A toy quadcopter holds its height by air pressure. The sensor needs a cover that lets slow pressure changes through but keeps out gusts from the rotors and daylight.

Take the middle of the sensor, on the face of the circuit board, as origin. The sensor is 2.5 x 2 mm and 0.95 high, with its port on top. The board's edge runs 3.4 mm to the aircraft's right. A round boss, 2.9 mm across at the board and 3.0 at 5.5 mm height, stands 4.7 mm to the left and 3.6 mm toward the nose. The canopy's underside is 6.4 mm above the board at its lowest.

The cover goes on by hand after soldering, must stay on in a 1.5 m fall, and may not seal the port. 200,000 a year.

Open-cell foam does all three jobs: air seeps through, while gusts and light are stopped. A steel-rule die cuts it from sheet, so it is a plain block with upright sides.

It measures 6.4 x 6.4 mm, which stays 0.2 mm inside the board's edge and leaves about 2 mm beyond the sensor on each side for sticking. The adhesive runs along two edges only, so none can reach the port.

The foam is 5.5 mm thick. Over the sensor it is squeezed by at most 0.95 mm, or 17 percent, which leaves the cells open; a thin sheet would be crushed flat there. About 0.9 mm remains below the canopy.

The corners are rounded to 0.6 mm. A sharp corner would all but touch the boss, and the rounded one clears it by 0.2 mm.

CAD program (CadQuery, mm):

```python
"""Barometer foam. Sticks to the board along two edges only, and is pressed over the sensor, whose port stays open."""

import cadquery as cq

FOAM_SIZE = (6.4, 6.4, 5.5)
PAD_R = 0.6


def die_cut_pad(length, width, thickness):
    return (
        cq.Workplane("XY")
        .rect(length, width)
        .extrude(thickness)
        .edges("|Z")
        .fillet(PAD_R)
    )


result = die_cut_pad(*FOAM_SIZE)
```
